The thigh of a small walking robot has two upright side plates, joined near the knee only through the plastic case of the knee servo. This part must join them directly, so that they resist the 6 N m with which the hip can twist the leg. From the hip's pitch axis, x forward and z up, the plates' outer faces are at y = ±26 and their front edges at x = 24. M2.5 screws enter the servo from both sides at x = 17.3, z = −72 and −94. Others, at x = ±11, z = −66.7, already hold the plates, with 4.5 mm heads on their outer faces. The servo's front is at x = 20, and a 4.5 mm harness must pass down ahead of it. The shank's round ends sweep 14.5 mm about the knee axis at x = 0, z = −112. Keep within x = 35 and between z = −45 and −105; ten are needed a year.

Twist pushes one plate forward and the other back, by about 6 / 0.05 = 120 N. A channel across the front holds both, and it folds from one piece of 2 mm 5052-H32.

Its flanges lie on the outside of the plates and share four of the knee servo's screws, so the joint needs no further fasteners. The web's inner face is at x = 26. The 2 mm inside radius then begins just where the plates' edges end, and 6 mm remain in front of the servo for the harness.

The channel is 51 mm high, from z = −49 to −100, and takes in both rows of screws. The flanges end at x = 13.5, just ahead of the plates' own screw heads, which reach x = 13.25. The flanges' lower corners are then about 18 mm from the knee axis, clear of the shank's 14.5 mm.

Two windows of 38 × 13 mm lighten the web and leave a cross strip between them. Four 2.7 mm holes lie near its corners.

The model, in FreeCAD:

```python
"""Thigh web."""

import FreeCAD as App
import Part
from FreeCAD import Vector

SHEET, BEND_R = 2, 2
FOLD = SHEET + BEND_R  # from the outside of a fold to where the sheet is flat again
CLEAR = {2: 2.2, 2.5: 2.7, 3: 3.2, 4: 4.3}

# A bus servo: the horn faces +Z, the tail points to -Y, and Z = 0 is the middle of the case.
LEG_FACE = 24  # Z of the horn's and the idler's face
LEG_RAIL = 17.3  # X of the side holes
LEG_ROWS = (4, -18, -40)  # their Y

THIGH = 112
WEB_X, WEB_BACK, WEB_TOP, WEB_BOTTOM, WEB_WINDOWS = 28, 13.5, -49, -100, (-64, -84.5)
WEB_WINDOW, WEB_HOLES = (38, 13), [(y, z) for y in (17, -17) for z in (-53, -95.5)]


def block(x, half, radius):
    """Block from the back of the web to x, with its two upright edges at x rounded."""
    box = Part.makeBox(x - WEB_BACK, 2 * half, WEB_TOP - WEB_BOTTOM, Vector(WEB_BACK, -half, WEB_BOTTOM))
    middle = (WEB_TOP + WEB_BOTTOM) / 2
    edges = [e for e in box.Edges
             if abs(e.CenterOfMass.x - x) < 0.01 and abs(e.CenterOfMass.z - middle) < 0.01]
    return box.makeFillet(radius, edges)


KNEE_SIDE_HOLES = [(LEG_RAIL, -THIGH - y) for y in LEG_ROWS[1:]]

half = LEG_FACE + 2 * SHEET
piece = block(WEB_X, half, FOLD).cut(block(WEB_X - SHEET, half - SHEET, BEND_R))

# free corners of the two flanges
corners = [e for e in piece.Edges
           if abs(e.CenterOfMass.x - WEB_BACK) < 0.01 and abs(e.Length - SHEET) < 0.01]
piece = piece.makeFillet(2, corners)

cuts = []
width, height = WEB_WINDOW
for z in WEB_WINDOWS:
    window = Part.makeBox(2 * WEB_X, width, height, Vector(0, -width / 2, z - height / 2))
    cuts.append(window.makeFillet(2, [e for e in window.Edges if abs(e.CenterOfMass.x - WEB_X) < 0.01]))
for y, z in WEB_HOLES:
    cuts.append(Part.makeCylinder(CLEAR[2.5] / 2, 2 * WEB_X, Vector(0, y, z), Vector(1, 0, 0)))
for x, z in KNEE_SIDE_HOLES:
    cuts.append(Part.makeCylinder(CLEAR[2.5] / 2, 4 * half, Vector(x, -2 * half, z), Vector(0, 1, 0)))

result = piece.cut(cuts)
Part.show(result)
```
